A gearmotor's 5 mm D shaft must drive a 20-tooth track sprocket made in two plastic halves, whose teeth have to line up with each other however they are fitted. Measured outward from the shaft's end, the gearbox boss is at −12.5 mm and the shaft's flat, which leaves 4.5 mm of thickness, runs back to −9.5; the inner half's hub lies from 1 to 6, the outer half's socket from 6 to 16, and an M4 × 12 screw comes in through the socket's 2.5 mm floor to hold both. The hubs will be moulded to suit this piece, which passes 0.1 N m in work and 0.3 at stall, carries 30 N across the axis at 17.5, sets the sprocket's place along the shaft, and is needed 4,000 times a year.

The teeth must stay in phase, so the driving end is a square: twenty teeth divide by four, and any of its positions will do. A hexagon would fail, since twenty doesn't divide by six.

It is turned from 12 mm bright 6061 bar, whose outside stays as drawn, then milled and tapped. The square is 8 mm across with 1.5 mm corners. That makes 10.1 mm over the corners and leaves a shoulder all round for the inner hub.

The bore is 10 mm deep with a flat floor. Pushed home on the shaft's end, it puts the shoulder 1 mm beyond, where the sprocket needs it, without measuring. Two M3 set screws bear on the shaft's flat.

The square is 14.5 mm long, while the two hubs offer 15. It stops 0.5 mm short of the socket's floor, so the M4 screw clamps both halves to the shoulder. The thread is 10 mm deep, and 2.5 mm of metal separates its drill point from the bore.

The part in FreeCAD (millimetres):

```python
"""Coupling. z points outward from the bore's mouth, which lies 10 mm inward of the shaft's end. Bored for the 5 mm D shaft, whose end meets the bore's floor. The sprocket's screw draws both halves along the square, against its shoulder."""

import math
import FreeCAD as App
import Part
from FreeCAD import Vector

LEAD_IN = 0.3
SIDE_IN = 74.5  # the gearbox's face, from which the shaft stands out, measured from the vehicle's middle
M3 = 3
M4 = 4
TRACK_IN = 82
WHEEL_PLANE = 25.5
WHEEL_Y = TRACK_IN + WHEEL_PLANE
INNER_HUB_FACE = -16.5
SCREW_FLOOR = 1
SCREW_FLOOR_T = 2.5
KEY_AF, KEY_CORNER_R = 8, 1.5  # a square, so that the two rings of 20 teeth are in phase whichever way they go on
COUPLING_D, COUPLING_Y, COUPLING_BORE_D, KEY_LEAD_IN = 12, 80, 5, 0.5
DRAW_UP = 0.5  # the square ends this far short of the outer half's floor, so that the screw clamps both halves
COUPLING_SHOULDER = WHEEL_Y + INNER_HUB_FACE - COUPLING_Y
COUPLING_L = WHEEL_Y + SCREW_FLOOR - SCREW_FLOOR_T - DRAW_UP - COUPLING_Y
M4_TAP_DRILL, DRILL_POINT, COUPLING_THREAD_L, COUPLING_DRILL_L = 3.3, 118, 10, 12
SET_SCREW_ZS = (3.5, 8)
SHAFT_L = 15.5
COUPLING_BORE_L = SIDE_IN + SHAFT_L - COUPLING_Y  # pushed home on the shaft's end, the coupling lines the sprocket up with the wheels

bore_r, drill_r, drill_end = COUPLING_BORE_D / 2, M4_TAP_DRILL / 2, COUPLING_L - COUPLING_DRILL_L
drill_point_l = drill_r / math.tan(math.radians(DRILL_POINT / 2))

body = Part.makeCylinder(COUPLING_D / 2, COUPLING_SHOULDER)
body = body.makeChamfer(LEAD_IN, [e for e in body.Edges if e.CenterOfMass.z < 0.01])

key = Part.makeBox(KEY_AF, KEY_AF, COUPLING_L - COUPLING_SHOULDER, Vector(-KEY_AF / 2, -KEY_AF / 2, COUPLING_SHOULDER))
key = key.makeFillet(KEY_CORNER_R, [e for e in key.Edges if abs(e.Vertexes[0].Z - e.Vertexes[-1].Z) > 1])
key = key.makeChamfer(KEY_LEAD_IN, [e for e in key.Edges if e.CenterOfMass.z > COUPLING_L - 0.01])

coupling = body.fuse(key).removeSplitter()

cutters = [
    Part.makeCylinder(bore_r, COUPLING_BORE_L),
    Part.makeCone(bore_r + LEAD_IN, bore_r, LEAD_IN),
    Part.makeCylinder(M4 / 2, COUPLING_THREAD_L, Vector(0, 0, COUPLING_L - COUPLING_THREAD_L)),
    Part.makeCylinder(drill_r, COUPLING_DRILL_L, Vector(0, 0, drill_end)),
    Part.makeCone(0, drill_r, drill_point_l, Vector(0, 0, drill_end - drill_point_l)),
]
for z in SET_SCREW_ZS:
    cutters.append(Part.makeCylinder(M3 / 2, COUPLING_D, Vector(0, 0, z), Vector(0, 1, 0)))
for cutter in cutters:
    coupling = coupling.cut(cutter)

result = coupling.removeSplitter()
Part.show(result)
```
